A sprung roller evens out the film pull on a pallet wrapper. It turns on your axle, which stands upright between two swinging arms. Only the upper arm has the spring, so the axle must also carry up to 8 N·m of turning moment to the lower arm and keep the two in step.

Datum: the lower arm's underside; heights in mm.
- Arms: 6 thick, undersides at 0 and 537, bores 10, each with a 3 mm cross hole at half its thickness for a pin.
- Ball bearings, 10 bore, 5 wide: at 8 to 13 and 530 to 535. Their inner rings stand still, and need 0.2 of end float.
- The roller's tube is 16 inside.

Each bearing brings up to 130 N. Indoors, 300 a year.

Twist decides this axle. With 8 N·m passing from arm to arm over half a metre, a 12 mm bar twists by about 1.5°, which the film can stand. A plain 10 mm bar would twist twice as far. So the axle is 12 between the bearings, well clear of the 16 mm tube, and steps down to 10 only at its ends.

The steps also locate the bearings. The thick part runs from 13 to 529.8, which leaves the 0.2 of float. The journals are 9.985, a sliding fit for rings that stand still and for the arms' bores.

The axle is 543 long and ends flush with the arms' outer faces. A 3 mm cross hole at each end, at heights 3 and 540, takes the pin that locks it to its arm; at 10 mm diameter the pin sees about 0.8 kN.

I turn it from bright C45 bar and drill both cross holes in one jig, so that the arms line up. The journals are masked when it is zinc plated.

The model, in build123d:

```python
"""Dancer axle. It stands along z; the lower arm's underside, from which the brief measures, is at z = 153."""

from build123d import *

X, Y, Z = Vector(1, 0, 0), Vector(0, 1, 0), Vector(0, 0, 1)
BEARING = {"608": (8, 22, 7), "6004": (20, 42, 12), "6205": (25, 52, 15), "6800": (10, 19, 5)}
SLIP = 0.015
END_FLOAT = 0.2
LEAD_IN = 0.5
SPRING_PIN = (3, 24)  # ISO 8752
IDLER_ZS = (161, 688)
IDLER_AXLE_D = 12
IDLER_JOURNAL = 10
DANCER_T = 6
DANCER_ZS = (153, 690)  # undersides of its two arms


def at(point, axis=Z, x_dir=None):
    """A place whose z axis points along axis."""
    return Plane(point, x_dir=x_dir or (Y if abs(Vector(axis).X) > 0.9 else X), z_dir=axis).location


def outline(points, plane=Plane.XY, radius=0):
    """A polygon; a third number at a corner is its own radius."""
    with BuildSketch() as sketch:
        with BuildLine():
            Polyline([p[:2] for p in points], close=True)
        make_face()
        for p in points:
            if r := p[2] if len(p) > 2 else radius:
                fillet(sketch.vertices().sort_by_distance((*p[:2], 0))[0], r)
    face = sketch.face()
    return plane * (face if face.normal_at().Z > 0 else -face)


def stepped(z, steps, edge=LEAD_IN):
    """The (radius, z) line of a shaft from z upward; each step is a diameter and where it ends. Outer corners are chamfered."""
    line = []
    for k, (d, end) in enumerate(steps):
        before, after = steps[k - 1][0] if k else 0, steps[k + 1][0] if k + 1 < len(steps) else 0
        line += [(d / 2 - edge, z), (d / 2, z + edge)] if d - before > 2.5 * edge else [(d / 2, z)]
        line += [(d / 2, end - edge), (d / 2 - edge, end)] if d - after > 2.5 * edge else [(d / 2, end)]
        z = end
    return line


def lathed(outer, inner=None):
    """Half the section of a round piece."""
    return outline([*outer, *(inner or [(0, outer[0][1]), (0, outer[-1][1])])[::-1]], Plane.XZ)


IDLER_SHOULDERS = (IDLER_ZS[0] + BEARING["6800"][2], IDLER_ZS[1] - BEARING["6800"][2])


def axle_line(low, high):
    journal = IDLER_JOURNAL - SLIP
    return stepped(low, [(journal, IDLER_SHOULDERS[0]), (IDLER_AXLE_D, IDLER_SHOULDERS[1] - END_FLOAT), (journal, high)], 0.3)


DANCER_AXLE = axle_line(DANCER_ZS[0], DANCER_ZS[1] + DANCER_T)
DANCER_PIN_ZS = [z + DANCER_T / 2 for z in DANCER_ZS]  # a spring pin through each arm makes one frame of arms and axle

with BuildPart() as axle:
    revolve(lathed(DANCER_AXLE), Axis.Z)
    with Locations([at((0, 0, z), Y) for z in DANCER_PIN_ZS]):
        Hole(SPRING_PIN[0] / 2)

result = axle.part
```
